Datum: the middle of the drone's six rotors, level with the arm axes; x forward, y left, z up.
- Job: close the rear of a delivery drone's frame, from the seam with the front shell at x = -45 to the tail. It carries no flight load.
- Lower plate, bonded in: 1.5 mm thick, underside at z = -15.5. Deck plate, removable: 1.5 mm, top at z = 15.5.
- Both plates are 136.8 wide, with corners at (-116, ±68.4) and (-158.4, ±44.9), rounded to 106 and 16 mm.
- Two arm sleeves of 27.8 diameter leave (-56, 0) at 36.5° either side of straight aft. They span 82 to 141 mm from that point and are pushed out from inside. M4 bolts with 7.6 heads enter from below at 112 and 132 mm.
- A cargo latch hangs from the lower plate within |y| < 52 back to x = -114, and within |y| < 33 back to x = -136.
- An M8 switch passes through the tail at y = 22, z = 0.
- Rain; 200 a year.

The shell only keeps weather and fingers out, so I make it a thin skin: 1.6 mm of PA12. Its turned-in edges and conical collars would need slides in a mould, and 200 a year do not pay for that. Powder printing builds them as they are.

A ledge, 4 mm wide, runs round inside the belly with its top at z = -15.5. The lower plate is bonded onto it. Inside the ledge the belly is open, which leaves room for the latch. Between ledge and skin lies a channel about 1.5 mm deep, where rain that gets past the deck's edge would stand against the bond. Three 3 mm holes through the channel's floor, 4 mm in from the outline, drain it: one in the middle of the tail and one on each side, 5 mm behind the seam. At the top a 2 mm high lip turns in and stops 0.3 mm short of the deck plate, so the deck lifts out freely.

Each sleeve has a collar bored to 28.8, with 0.5 mm all round. Powder printing holds about ±0.3 mm, and the plates fix where the sleeves lie, so with only 0.15 mm a sleeve could jam. The collar tapers from 36 to 31.2 mm outside, which leaves a 1.2 mm wall at its outer end, and a 9 mm slot underneath lets the inner bolt's head through. The belly's outer edge is rounded to 7 mm. An 8.3 mm hole in the tail takes the switch.

The part in build123d (millimetres):

```python
"""Rear shell."""

import functools
import math
from build123d import *

NOSE_X, TAIL_X, HALF_W = 181, -162, 72
PLAN = [(NOSE_X, 37, 8), (117, HALF_W, 110), (-117, HALF_W, 110), (TAIL_X, 47, 20)]  # x, y, corner radius
BELLY_Z, BELLY_R, SHELL_SPLIT = -19, 7, -45
WALL = 1.6
SHEET = 1.5
PLATE_INSET = 3.6
SOCKET = 28
SOCKET_L = 71
CUFF_X = 16
SLEEVE_D = 27.8
ARM_BOLT_X = (42, 62)
ARM_ANGLE, ARM_ORIGIN = 36.5, 56
CORNER_ROOT, CORNER_REACH = 70, 478
MID_ROOT, MID_REACH = 50, 452
FLOOR, DECK = -SOCKET / 2, SOCKET / 2 + SHEET
UNDER = FLOOR - SHEET
LEG_X = 29
SWITCH_Y = 22
DRAIN, DRAIN_INSET = 3, 4
SUB = Mode.SUBTRACT
FRONT = Plane.YZ  # sketches in y, z; its normal is +X


def outline(*corners):
    """A sketch through corners (x, y) or (x, y, radius)."""
    with BuildSketch() as sketch:
        Polygon(*[c[:2] for c in corners], align=None)
        for corner in corners:
            if len(corner) > 2:
                fillet(sketch.vertices().sort_by_distance((*corner[:2], 0))[0], corner[2])
    return sketch.sketch


def slot(a, b, width):
    with BuildSketch() as sketch:
        SlotCenterPoint(((a[0] + b[0]) / 2, (a[1] + b[1]) / 2), b, width)
    return sketch.sketch


def inset(shape, by):
    with BuildSketch() as sketch:
        add(shape)
        offset(amount=-by, kind=Kind.INTERSECTION)
    return sketch.sketch


def prism(sketch, start, end, plane=Plane.XY, taper=0, mode=Mode.ADD):
    """Extrudes a sketch between two levels of a plane; a taper narrows it toward the end."""
    return extrude(plane.offset(start) * sketch, abs(end - start), dir=plane.z_dir * math.copysign(1, end - start), taper=taper, mode=mode)


def rod(d, a, b, end=None, mode=Mode.ADD):
    """A cylinder, or a cone, from one point to another."""
    way = Vector(b) - Vector(a)
    plane = Plane(a, z_dir=way)
    add(Solid.make_cone(d / 2, end / 2, way.length, plane) if end else Solid.make_cylinder(d / 2, way.length, plane), mode=mode)


ARMS = {
    "front left": (ARM_ORIGIN, ARM_ANGLE, CORNER_ROOT, CORNER_REACH, False, True, 233),
    "middle left": (0, 90, MID_ROOT, MID_REACH, False, False, 345),
    "rear left": (-ARM_ORIGIN, 180 - ARM_ANGLE, CORNER_ROOT, CORNER_REACH, True, True, 40),
    "rear right": (-ARM_ORIGIN, 180 + ARM_ANGLE, CORNER_ROOT, CORNER_REACH, True, False, 179),
    "middle right": (0, -90, MID_ROOT, MID_REACH, False, True, 232),
    "front right": (ARM_ORIGIN, -ARM_ANGLE, CORNER_ROOT, CORNER_REACH, False, False, 189),
}
ROOTS = [Pos(x, 0, 0) * Rot(0, 0, heading) * Pos(root, 0, 0) for x, heading, root, *_ in (*ARMS.values(), (LEG_X, 90, MID_ROOT), (LEG_X, -90, MID_ROOT))]


@functools.cache
def plan(by=0):
    """The frame's outline from above, set in by so much."""
    corners = PLAN + [(x, -y, r) for x, y, r in reversed(PLAN)]
    sharp = outline(*[c[:2] for c in corners])
    points = (inset(sharp, by) if by else sharp).vertices()
    return outline(*[(*tuple(points.sort_by_distance((x, y, 0))[0])[:2], max(r - by, 2)) for x, y, r in corners])


@functools.cache
def frame_shell():
    with BuildPart() as room:
        prism(plan(WALL), BELLY_Z + WALL, DECK - 2)
        fillet(room.edges().group_by(Axis.Z)[0], BELLY_R - WALL)
        prism(plan(5), BELLY_Z, UNDER, mode=SUB)
    with BuildPart() as part:
        prism(plan(), BELLY_Z, DECK)
        fillet(part.edges().group_by(Axis.Z)[0], BELLY_R)
        for root in ROOTS:
            wide, length = (36, 36) if abs(root.position.X) > ARM_ORIGIN else (34, 16)
            rod(wide, (root * Pos(CUFF_X, 0, 0)).position, (root * Pos(CUFF_X + length, 0, 0)).position, end=31.2)
        add(room.part, mode=SUB)
        prism(plan(), DECK, DECK + 5, mode=SUB)
        prism(plan(PLATE_INSET - 0.3), 0, DECK, mode=SUB)
        prism(plan(9), BELLY_Z, 0, mode=SUB)
        for root in ROOTS:
            rod(SLEEVE_D + 1, root.position, (root * Pos(SOCKET_L, 0, 0)).position, mode=SUB)  # 0.5 all round, as printing holds about 0.3
            if abs(root.position.X) > ARM_ORIGIN:
                prism(root * slot((ARM_BOLT_X[0], 0), (SOCKET_L, 0), 9), BELLY_Z, 0, mode=SUB)
    return part.part


with BuildPart() as part:
    add(frame_shell())
    split(bisect_by=FRONT.offset(SHELL_SPLIT - 0.1), keep=Keep.BOTTOM)
    rod(8.3, (TAIL_X - 1, SWITCH_Y, 0), (TAIL_X + 3, SWITCH_Y, 0), mode=SUB)
    # Drains for the channel between ledge and skin
    for x, y in ((TAIL_X + DRAIN_INSET, 0), (SHELL_SPLIT - 5, HALF_W - DRAIN_INSET), (SHELL_SPLIT - 5, DRAIN_INSET - HALF_W)):
        rod(DRAIN, (x, y, BELLY_Z), (x, y, FLOOR), mode=SUB)

result = part.part
```
